Our rivet gauge moves up and down on a small ball rail. Please design the piece that joins the rail's carriage, the air cylinder above and the probe arm below.

Heights count from the arm's top face.
- Carriage: a face 42 high and 32 wide, centred at 95, with four M3 threads 4.5 deep, 20 apart in height and 25 across.
- Cylinder: axis 9.5 in front of the carriage's face; M10 x 1.25 rod pointing down, lock nut face at 144.6, 16 mm of thread beyond it.
- Arm: two M5 screws from below, 24 apart across, in line with the cylinder's axis, reaching 12.3 mm in.

Travel is 100 mm. The cylinder pushes with up to 295 N, and if the farthest probe hits something, that force acts 50 mm in front of the axis. Twelve a year.

Three neighbours meet in one straight bar, so I mill it from 6061 and anodise it: 144.6 long, 44 wide and 19 thick. It is light to move.

The 19 mm puts the middle of the bar on the cylinder's axis, 9.5 mm from the carriage. Rod and arm screws then go into threads in the middle of each end, and the cylinder pushes straight down on the arm. The M10 thread keeps 4.5 mm of wall front and back.

The carriage's threads are shallow. Counterbores 6.5 deep let M3 x 16 screws reach 3.5 mm into them, without touching bottom, and hide the heads.

If the far probe hits, the arm levers on the bar's front edge, 40.5 mm from that probe and 9.5 mm from the screws: 295 × 40.5 / 9.5 / 2 = 630 N on each M5, which it carries easily.

The model, in FreeCAD:

```python
"""Gauge slide, lying on its carriage face: x is the height above the arm's top face, and z points to the front."""

import FreeCAD as App
import Part
from FreeCAD import Vector

UP = Vector(0, 0, 1)
XP = Vector(1, 0, 0)
XN = Vector(-1, 0, 0)


def both(v):
    return (-v, v)


def grid(xs, ys):
    return [(x, y) for x in xs for y in ys]


def moved(points, by):
    return [(x + by[0], y + by[1]) for x, y in points]


def on(points, z):
    return [(x, y, z) for x, y in points]


IN5_8 = 15.88
PITCH = {3: 0.5, 4: 0.7, 5: 0.8, 6: 1, 8: 1.25, 10: 1.5, 12: 1.75, 16: 2, 20: 2.5}  # ISO 261, coarse
CLEAR = {3: 3.4, 4: 4.5, 5: 5.5, 6: 6.6, 8: 9, 10: 11, 12: 13.5, 16: 17.5}  # ISO 273, medium
CAP_HEAD = {3: 5.5, 4: 7, 5: 8.5, 6: 10, 8: 13, 10: 16, 12: 18}  # ISO 4762
NUTS = {4: (7, 3.2), 5: (8, 4.7), 6: (10, 3), 8: (13, 4), 10: (16, 5), 12: (17, 4), 16: (24, 8), 20: (30, 10), 22: (27, 4)}  # across flats, height
ROUND = {  # bore: barrel, cap diameter, cap length, nose, nose length, rod, rod's stand-out, thread length, length less stroke
    16: (17.3, 20, 12, 16, 17, 6, 22, 16, 52),
    25: (26.5, 30, 17, 22, 22, 10, 28, 22, 64),
}
ROD_THREAD = {bore: row[7] for bore, row in ROUND.items()}
ROD_NUT = {bore: row[6] + 1 for bore, row in ROUND.items()}
NOSE_NUT, CLOCKING = {16: (22, 6), 25: (27, 7)}, 0.75  # across flats, height; half a turn either way brings the ports round, and the nut locks them there
NOSE_GAP = {bore: h + CLOCKING for bore, (_, h) in NOSE_NUT.items()}
ROD_SEAT = {bore: ROD_NUT[bore] + NUTS[row[5]][1] - NOSE_GAP[bore] for bore, row in ROUND.items()}  # from the mounting face to what the rod carries, which a thin nut locks
GAUGE_X = 292
Z_GAUGE_HEAD = 1240
GAUGE_STROKE = 100
GAUGE_RAIL_H = 16
Z_GAUGE_RAIL = 1130
CARRIAGE_SCREWS, Z_CARRIAGE = grid(both(10), both(12.5)), Z_GAUGE_RAIL + GAUGE_STROKE / 2
GAUGE_SLIDE_W, GAUGE_SLIDE_T, Z_GAUGE_ARM = 44, 19, 1085
GAUGE_AXIS = GAUGE_X - GAUGE_RAIL_H - GAUGE_SLIDE_T / 2
Z_GAUGE_SLIDE = Z_GAUGE_HEAD + IN5_8 - ROD_SEAT[25]
GAUGE_ARM_SCREWS = grid((GAUGE_AXIS,), both(12))


def block(xs, ys, zs):
    return Part.makeBox(xs[1] - xs[0], ys[1] - ys[0], zs[1] - zs[0], Vector(xs[0], ys[0], zs[0]))


def holes(points, way, d, depth):
    """Holes into a face that looks along way. A tapped hole is drawn at its thread's size."""
    return [Part.makeCylinder(d / 2, depth, Vector(*point), way * -1) for point in points]


def blind(points, way, m, reach):
    """Tapped blind holes for screws that go in by reach, with room for the tap's lead."""
    return holes(points, way, m, reach + 3.5 * PITCH[m])


def counterbored(points, way, m, depth, sink):
    return holes(points, way, CLEAR[m], depth) + holes(points, way, CAP_HEAD[m] + 1, sink)


t, h = GAUGE_SLIDE_T, Z_GAUGE_SLIDE - Z_GAUGE_ARM
slide = block((0, h), both(GAUGE_SLIDE_W / 2), (0, t))
cuts = counterbored(on(moved(CARRIAGE_SCREWS, (Z_CARRIAGE - Z_GAUGE_ARM, 0)), t), UP, 3, t, 6.5)
cuts += blind([(h, 0, t / 2)], XP, 10, ROD_THREAD[25])
cuts += blind([(0, y, t / 2) for _, y in GAUGE_ARM_SCREWS], XN, 5, 13)

result = slide.cut(cuts).removeSplitter()
Part.show(result)
```
